A centrifuge rotor has a loose cover that must close aerosol-tight by a gloved hand, with up to 2 N m. This is the part the hand turns. Heights are from the cover's top face.

The cover is 3 mm thick there, with a 24.5 mm hole, and flat out to about 39 mm radius. It must not turn with the part, but must lift off with it. The rotor's hub has a smooth bore from −5 to −12, which narrows from 25.5 mm at its mouth to 24 mm at −7, then an M20 × 1.5 inside thread to −19. The nut that holds the rotor stands on the axis, 14 mm in diameter up to −5 and 10 mm up to 4. Its 5 mm key socket must stay reachable with the cover on. The nut's side counts as outside, so seal against it too.

The closed lid hangs 38 mm above. The part spins at 15,000 rpm and is wiped with disinfectant. Annual quantity: 3,000.

Reaching the nut through a closed cover calls for a hollow part. A 15.5 mm bore clears the 14 mm nut, and the seals lie outside that bore.

The part is turned from aluminium 6061-T6 and anodised: light, and resistant to wiping. The head is 52 mm across and 14 mm high for a gloved grip, with a recess in its top.

Two 2 mm O-rings close the leaks. One lies in a 1.5 mm deep face groove against the cover, squeezed 25%. The other sits on the 23.9 mm neck in the hub's bore, squeezed 12%.

A groove just under the cover takes a 24 mm DIN 471 circlip. The cover is held between it and the head with about 0.2 mm of play, which the greased seal takes up, so it lifts along but need not turn.

The M20 × 1.5 thread engages about three turns. At 2 N m it pulls roughly 2,000 / (0.2 × 20) = 500 N. The thinnest section, at the thread relief, has 60 mm² and sees 8 MPa.

The model, in OpenSCAD:

```openscad
// Cover knob.

$fn = 96;

HUB_THREAD = 20;
KNOB_R = 26;
KNOB_H = 14;
KNOB_RECESS = [23, 6.5];
KNOB_BORE = 15.5;
KNOB_NECK = 23.9;
KNOB_TIP = -18.3;
KNOB_NECK_END = -10.7;
// the neck's seal is squeezed 12%, the face seal 25%
CLIP_SLOT = [22.9, -4.4, -3.1];
SEAL_SLOT = [20.5, -9.4, -6.7];
FACE_SLOT = [18.5, 2.8, 1.5];

rr = KNOB_RECESS[0];
deep = KNOB_RECESS[1];
neck = KNOB_NECK / 2;
thread = HUB_THREAD / 2;
fr = FACE_SLOT[0];
fw = FACE_SLOT[1];
fd = FACE_SLOT[2];

function groove(slot) = [
    [neck, slot[1]], [slot[0] / 2, slot[1]],
    [slot[0] / 2, slot[2]], [neck, slot[2]]
];

rotate_extrude()
    polygon([
        [KNOB_BORE / 2, KNOB_TIP],
        [thread - 1, KNOB_TIP],
        [thread, KNOB_TIP + 0.4],
        [thread, KNOB_NECK_END - 2.5],
        [thread - 1.1, KNOB_NECK_END - 2.5],
        [thread - 1.1, KNOB_NECK_END],
        [neck, KNOB_NECK_END],
        each groove(SEAL_SLOT),  // for an O-ring of 2 mm
        each groove(CLIP_SLOT),  // for a DIN 471 ring
        [neck, 0],
        [fr - fw / 2, 0],
        [fr - fw / 2, fd],
        [fr + fw / 2, fd],
        [fr + fw / 2, 0],
        [KNOB_R - 0.5, 0],
        [KNOB_R, 0.5],
        [KNOB_R, KNOB_H - 0.8],
        [KNOB_R - 0.8, KNOB_H],
        [rr + 0.5, KNOB_H],
        [rr, KNOB_H - 0.5],
        for (a = [0:10:90])
            [rr - 0.4 + 0.4 * cos(a), KNOB_H - deep + 0.4 - 0.4 * sin(a)],
        [KNOB_BORE / 2, KNOB_H - deep]
    ]);
```
